- What it does: gives a robot's hollow plastic head a level place to stand on a steel column.
- Datum: column axis, at the level of the head's underside.
- Column: square steel tube, 40 mm outside with 3 mm corners, running on up into the head.
- Head: flat floor with a 55 mm round hole for the column. Four M4 screws enter it from below at x ±14, y ±30, with 9 mm washers under their heads. They hold a bracket inside the head, which is screwed to the column and keeps the head from tipping off.
- Neck shell: it is lowered over the column after this part is in place, and has a 76 mm round hole that ends up around it. The two mustn't touch.
- Load: head of 1.6 kg, and a push of 63 N on it, 135 mm above the datum.
- Indoors, out of sight. 120 a year.

The neck shell's hole sets the outline: a 74 mm disc passes it with 1 mm all round. I laser cut it from 4 mm S235, which welds to the steel column and is powder coated with it. The weld goes underneath only: the head's hole clears the tube's corners by just 0.5 mm, so a bead on top would hold the head off the plate.

The square hole is 0.6 mm larger than the tube, so that the plate slides on. It is set off centre, so that the tube sits in one corner of it in the welding jig and the plate ends up central.

The head's screws and washers would hold it off the plate. Four notches, 10 mm wide and open to the edge, let them through.

The push makes 63 × 135 = 8,500 N mm. If the disc's edge takes it all, that is 8,500 / 37 = 230 N. At the tongue between two notches, about 20 mm wide and 10 mm from the edge, the stress is 230 × 10 / 53 = 43 N/mm², far below yield.

The part in build123d (millimetres):

```python
"""Neck plate. The head stands on it; the notches take the heads of its screws.
z = 0 is the plate's underside, 4 mm below the datum; its top lies at the datum."""

import math
from build123d import *

PLATE_T = 4
COLUMN = 40
TUBE_WALL = 1.5
NECK_PITCH = (28, 60)
SIDES = (1, -1)


def grid(pitch, centre=(0, 0)):
    """The corners of a rectangular hole pattern; two holes if one pitch is 0."""
    return list(dict.fromkeys((centre[0] + a * pitch[0] / 2, centre[1] + b * pitch[1] / 2) for a in SIDES for b in SIDES))


NECK_BORE = 76


def column_hole(x=0):
    """A plate slides on with play, and is welded in a jig, with the column in one corner of its hole."""
    play = 0.6
    with BuildSketch() as hole:
        with Locations((x + play / 2 - 0.02, play / 2 - 0.02)):
            RectangleRounded(COLUMN + play, COLUMN + play, 2 * TUBE_WALL)
    return hole.sketch


with BuildPart() as plate:
    with BuildSketch():
        Circle(NECK_BORE / 2 - 1)
        add(column_hole(), mode=Mode.SUBTRACT)
        with Locations(*[(x, y + math.copysign(10, y)) for x, y in grid(NECK_PITCH)]):
            SlotOverall(30, 10, rotation=90, mode=Mode.SUBTRACT)
    extrude(amount=PLATE_T)

result = plate.part
```
